Cover the upper rear of a drone's body, over its power board. Datum: aircraft centre at the height of the arms' axes; y aft, z up.

- Front: a lift-off hatch ends at y = 115, 195 wide and 75 high. A foam seal needs a land 7 mm long, 1.4 mm beneath the hatch's inner face.
- Below: a lower shell meets it at z = 0, half-widths 91 at y = 150 and 85 at y = 180, with a rounded end at y = 240. Behind the joint, from y = 118 aft, its rain lip, 1.3 mm thick and 2 mm in from the outline, rises to z = 4.
- Two 30 mm arms leave through that joint, 30° off the cross axis, towards (±371, 371). Each is wrapped in 1.5 mm foam tape.
- M3 threads in the frame at (±72, 103), z = 21.5; one M3 screw comes up from below at (0, 228).
- An M12 push button and an M8 lamp, 23 mm apart, face up near y = 168.
- Sheds rain; comes off for service. 80 a year.

A curved skin with laps, collars and posts inside would need a complicated mould, and 80 a year doesn't repay one. It is printed in PA12 powder with a 1.3 mm wall, then painted.

At the front the wall steps inward and runs on under the hatch as a lap, which is the seal's land. Round each arm the upper half of a collar stands out from the skin, bored to 32 mm. The taped arm measures 33 mm, so the tape is squeezed by a third and keeps rain out.

Two 3 mm thick feet reach forward to the frame's threads, so those screws are covered by the hatch yet open to a driver once it is off. A post at the tip holds a heat-set M3 insert for the screw from below. Three screws free the whole cowl.

Button and lamp need a flat face that the curved skin doesn't offer. A raised panel, 48 x 23 mm and 2 mm thick, gives it, hollow beneath for their nuts.

The model, in CadQuery:

```python
"""Tail cowl."""

import math
import cadquery as cq

MOTOR_XY = 371
ARM_SWEEP = 30  # between an arm and the cross axis
CLEAR = {3: 3.4}  # clearance holes
CLAMP_H = 20
PLATE_T = 1.5
DECK = CLAMP_H + PLATE_T
CANOPY = [(-240, 78, 90, 3), (-180, 85, 96, 3), (-150, 91, 100, 2.9), (-100, 100, 102, 2.6), (-50, 107, 100, 2.3), (0, 108, 95, 2.15),
          (50, 107, 89, 2.2), (100, 100, 79, 2.4), (150, 91, 66, 2.9), (180, 85, 58, 3.2), (240, 78, 50, 3.2)]
SHELL_TIP = 35
SHELL_WALL = 1.3
SEAM_Y, SEAM_GAP, LAP = 115, 0.5, 7
LAP_GAP = 1.4  # under the hatch
COLLAR_D, COLLAR_FROM, COLLAR_TO = 35, 322, 347
COLLAR_BORE = 32
COWL_SCREW = (72, 103)
TIP_SCREW_Y = 228
WELL_D = 9.4
PANEL_Y, PANEL_Z, PANEL_T, BUTTON_X, LAMP_X = 168, 64, 2, 11, -12


def boss(points, d, a, b):
    return cq.Workplane(origin=(0, 0, a)).pushPoints(points).circle(d / 2).extrude(b - a)


def block(x0, x1, y0, y1, z0, z1):
    return cq.Workplane().box(x1 - x0, y1 - y0, z1 - z0, centered=False).translate((x0, y0, z0))


def half_outline(y, half, high, power, count=400):
    """Points across the shell at y, from one rim over the crown to the other."""
    points = []
    for k in range(count + 1):
        t = math.radians(k * 180 / count)
        x = half * math.copysign(abs(math.cos(t)) ** (2 / power), math.cos(t))
        z = high * abs(math.sin(t)) ** (2 / power) if 0 < k < count else 0
        points.append(cq.Vector(x, y, z))
    return points


def evenly(fine, count):
    run = [0.0]
    for a, b in zip(fine, fine[1:]):
        run.append(run[-1] + (b - a).Length)
    step = run[-1] / count
    points, i = [fine[0]], 0
    for k in range(1, count):
        s = k * step
        while run[i + 1] <= s:
            i += 1
        points.append(fine[i] + (fine[i + 1] - fine[i]) * ((s - run[i]) / (run[i + 1] - run[i])))
    return [*points, fine[-1]], step


def cross_section(row, past):
    y, half, high, power = row
    points, step = evenly(half_outline(y, half, high + past, power), 14)
    points = [p - cq.Vector(0, 0, past) for p in points]
    crown = cq.Edge.makeSpline(points, [cq.Vector(0, 0, step), cq.Vector(0, 0, -step)], parameters=list(range(15)), scale=False)
    return cq.Wire.assembleEdges([crown, cq.Edge.makeLine(points[-1], points[0])])


def smooth(rows, count=44):
    """Rows at even steps, on curves that pass through the given ones and never overshoot them."""
    steps = [math.hypot(b[0] - a[0], max(abs(b[1] - a[1]), abs(b[2] - a[2]))) for a, b in zip(rows, rows[1:])]
    rates = [[(v - u) / h for u, v in zip(a, b)] for a, b, h in zip(rows, rows[1:], steps)]
    slopes = [rates[0], *([2 * p * q / (p + q) if p * q > 0 else 0 for p, q in zip(a, b)] for a, b in zip(rates, rates[1:])), rates[-1]]
    out = []
    for i in range(count):
        s, k = i * sum(steps) / (count - 1), 0
        while k < len(steps) - 1 and s > steps[k]:
            s, k = s - steps[k], k + 1
        t, h = s / steps[k], steps[k]
        out.append([(1 + 2 * t) * (1 - t) ** 2 * a + t * (1 - t) ** 2 * h * p + t * t * (3 - 2 * t) * b + t * t * (t - 1) * h * q
                    for a, b, p, q in zip(rows[k], rows[k + 1], slopes[k], slopes[k + 1])])
    return out


def shell_rows(inset):
    rows = [(y, half - inset, high - inset, power) for y, half, high, power in CANOPY]

    def dome(row, way):
        y, half, high, power = row
        return [(y + way * (SHELL_TIP - (SHELL_TIP - inset) * math.sqrt(1 - f * f)), half * f, high * f, power)
                for f in (0.12, 0.2, 0.3, 0.4, 0.5, 0.6, 0.7, 0.8, 0.87, 0.93, 0.97, 0.99, 1)]

    return smooth(dome(rows[0], 1) + rows[1:-1] + dome(rows[-1], -1)[::-1])


def shell_body(inset=0.0):
    """Canopy, smaller by inset. An inner body reaches a little past the arm plane."""
    return cq.Workplane(obj=cq.Solid.makeLoft([cross_section(row, 0.2 * inset) for row in shell_rows(inset)]))


def shell_slice(inset, y0, y1):
    return shell_body(inset).intersect(block(-150, 150, y0, y1, -150, 150))


def inside_shell(features, inset=SHELL_WALL / 2):
    """Bosses and ribs, trimmed so that they end within the wall."""
    return features.intersect(shell_body(inset))


def on_arms(d, a, b):
    """Cylinders along both rear arms, from a to b inward of the motors."""
    sweep = math.radians(ARM_SWEEP)
    arm = cq.Plane((MOTOR_XY, MOTOR_XY, 0), (0, 0, -1), (-math.cos(sweep), -math.sin(sweep), 0))
    return cq.Workplane(arm).workplane(offset=a).circle(d / 2).extrude(b - a).mirror("YZ", union=True)


def shell_end():
    """A cowl: the wall with its arm collars, and the lap that runs under the hatch."""
    seam = SEAM_Y + SEAM_GAP / 2
    return (
        shell_slice(0, seam, 250)
        .union(on_arms(COLLAR_D, COLLAR_FROM, COLLAR_TO))
        .union(shell_slice(SHELL_WALL + LAP_GAP, SEAM_Y - LAP, seam + 1))
        .cut(shell_slice(SHELL_WALL, seam + 2, 250))
        .cut(shell_slice(2 * SHELL_WALL + LAP_GAP, SEAM_Y - LAP - 1, seam + 3))
        .cut(block(-150, 150, -260, 260, -20, SEAM_GAP / 2))
        .cut(on_arms(COLLAR_BORE, COLLAR_FROM - 1, COLLAR_TO + 15))
    )


def cowl():
    x, y = COWL_SCREW
    lugs = [(x, y), (-x, y)]
    tip = [(0, TIP_SCREW_Y)]
    feet = block(x - 5, 105, SEAM_Y - LAP + 0.5, SEAM_Y + 1, DECK, DECK + 3).mirror("YZ", union=True)
    post = boss(tip, WELL_D, SEAM_GAP / 2, 90)
    return (
        shell_end()
        .union(inside_shell(feet, 1.5 * SHELL_WALL + LAP_GAP))
        .union(block(x - 5, x + 5, y, SEAM_Y, DECK, DECK + 3).mirror("YZ", union=True))
        .union(boss(lugs, 10, DECK, DECK + 3))
        .cut(boss(lugs, CLEAR[3], DECK, DECK + 3))
        .union(inside_shell(post))
        .cut(boss(tip, 4, 0, 8))  # heat-set insert M3
    )


# seat of arming button and status lamp
seat = cq.Workplane(origin=(0, PANEL_Y, PANEL_Z)).slot2D(48, 23).extrude(-8)
recess = cq.Workplane(origin=(0, PANEL_Y, PANEL_Z - PANEL_T)).slot2D(45, 20).extrude(-10)

result = (
    cowl()
    .union(seat)
    .cut(recess)
    .cut(boss([(BUTTON_X, PANEL_Y)], 12.2, PANEL_Z - 5, PANEL_Z + 5))
    .cut(boss([(LAMP_X, PANEL_Y)], 8.2, PANEL_Z - 5, PANEL_Z + 5))
)
```
